A wafer cleaner's bowl empties by gravity through this pipe, which runs level to the rear from a polypropylene outlet block to a house fitting with a 1 inch NPT female thread. Measured rearward from the block's rear face, the block has a socket of 33.6 mm diameter, 14 deep, with a 25 bore beyond it; the service panel stands at 35 to 36.5 with a slot 37 wide for the pipe, the cabinet ends at 38, and the fitting must go on wholly behind that. The pipe carries water with dilute ammonia or peroxide at up to 60 °C, bears the wrench that tightens the fitting, and must not leak over the mains parts beneath it; we need 40 a year.

Mains parts lie underneath, so no joint inside the cabinet may work loose. Polypropylene can be hot-air welded into the block's socket, and it stands the chemicals.

I turn it from thick-walled 1 inch pipe, whose 33.4 mm outside fits both the socket and the NPT size. It is 86 long: 14 in the socket and 72 beyond, which puts 34 outside the cabinet. The thread takes the last 20, so 14 stay free behind it for the fitting.

The bore is 24.3, close to the block's 25, and the wall is 4.55. A thread of 2.209 pitch cuts 0.8 × 2.209 = 1.8 deep, which leaves 2.4 at the small end of the taper. A 3.4 wall would leave only 1.2 there, under the wrench. Chamfers of 1.5 lead the ends into socket and fitting.

The model, in build123d:

```python
"""Drain pipe. z runs to the rear from the end in the socket, so the block's rear face is at z = 14.

DRAIN_AT and DRAIN_END are places in the machine, where that face lies at y = 200.
"""

from build123d import *

DRAIN_AT = (0, 172)
OUTLET_BACK = 28
NPT_D = 33.4
NPT_TAPER = 1 / 16
NPT_TIP = 32.6
PIPE_SOCKET = 14
DRAIN_END = 272
PIPE_BORE = 24.3  # 1 inch pipe, schedule 80


def turned(*corners, mode=Mode.ADD):
    """A profile of (radius, z), revolved about z."""
    with BuildSketch(Plane.XZ) as profile:
        Polygon(*corners, align=None)
    revolve(profile.sketch, Axis.Z, mode=mode)


def pipe_start(at):
    return at[1] + OUTLET_BACK - PIPE_SOCKET


DRAIN_L = DRAIN_END - pipe_start(DRAIN_AT)

r, tip, inside = NPT_D / 2, NPT_TIP / 2, PIPE_BORE / 2
with BuildPart() as pipe:
    turned((inside, 0), (r, 0), (r, DRAIN_L - (NPT_D - NPT_TIP) / NPT_TAPER), (tip, DRAIN_L), (inside, DRAIN_L))  # 1 inch NPT male
    chamfer([pipe.edges().group_by(Axis.Z)[k].sort_by(SortBy.RADIUS)[-1] for k in (0, -1)], 1.5)

result = pipe.part
```
